- Closes the opening in a steam steriliser's rear wall through which service staff reach the valves. Yearly need: 600.
- Datum: centre of the opening, on the rear wall's outer face.
- Rear wall: painted steel sheet with an opening of 424 × 224 mm, corner radius 10 mm. Pilot holes of 3.2 mm for 4.2 mm tapping screws lie at x = 0 and ±150, 121 mm above and below centre.
- Safety valve: its test ring faces the hatch, 36 mm inside the wall's outer face and 52 mm above centre. The ring's hole is 19.6 mm across. A screwdriver must be able to lift the ring with the hatch in place.
- Room on the wall: a guard starts 138 mm above centre, a network socket 143 mm below, and a cable gland 234 mm to one side.
- Electrical safety: the hatch can be touched, so it must be earthed, and a wire to it would hinder its removal.
- It is wiped with 70% ethanol.

The hatch has to be earthed without a wire, so I leave it unpainted. The screws cut into the steel wall and their heads bear on bare zinc, which makes the connection. Galvanised DX51D resists rust without paint.

It is a flat 1.2 mm sheet, cut by laser, with no bends. At 460 × 260 mm it laps the opening by 18 mm on every side and stays clear of the guard, socket and gland. The six screws run along the middle of the upper and lower laps. Their holes are 5 mm, which gives the 4.2 mm screws 0.4 mm of play all round.

An upright slot, 30 × 8 mm, is centred 62 mm above the middle. A screwdriver goes in through its lower half and through the test ring. The slot runs on about 15 mm above the top of the ring's hole, so the blade can lift the ring. Corners are rounded to 6 mm.

The model, in build123d:

```python
"""Service hatch. Over the valves; it is unpainted, so its screws earth it. A screwdriver lifts the test ring through the slot.

The origin lies at floor level, 607 below the opening's centre, on the hatch's outer face; y points up and z toward the wall."""

from build123d import *

SKIN = 1.2
HATCH, HATCH_Z, HATCH_LAP = (460, 260), 607, 18
HATCH_SCREWS = [(x, HATCH_Z + s * (HATCH[1] - HATCH_LAP) / 2) for s in (-1, 1) for x in (-150, 0, 150)]
BORE_R = 195.5
NIPPLE_L = 65
PORT_R = BORE_R - 0.5
SAFETY_Z = 560
RISER_OUT, RISER_UP, TEST_RING = 14, 34, 65
SAFETY = Vector(0, PORT_R + NIPPLE_L + RISER_OUT, SAFETY_Z + RISER_UP)

with BuildPart() as hatch:
    with BuildSketch():
        with Locations((0, HATCH_Z)):
            RectangleRounded(*HATCH, 6)
        with Locations(HATCH_SCREWS):
            Circle(2.5, mode=Mode.SUBTRACT)
        with Locations((0, SAFETY.Z + TEST_RING + 10)):
            SlotOverall(30, 8, rotation=90, mode=Mode.SUBTRACT)
    extrude(amount=SKIN)

result = hatch.part
```
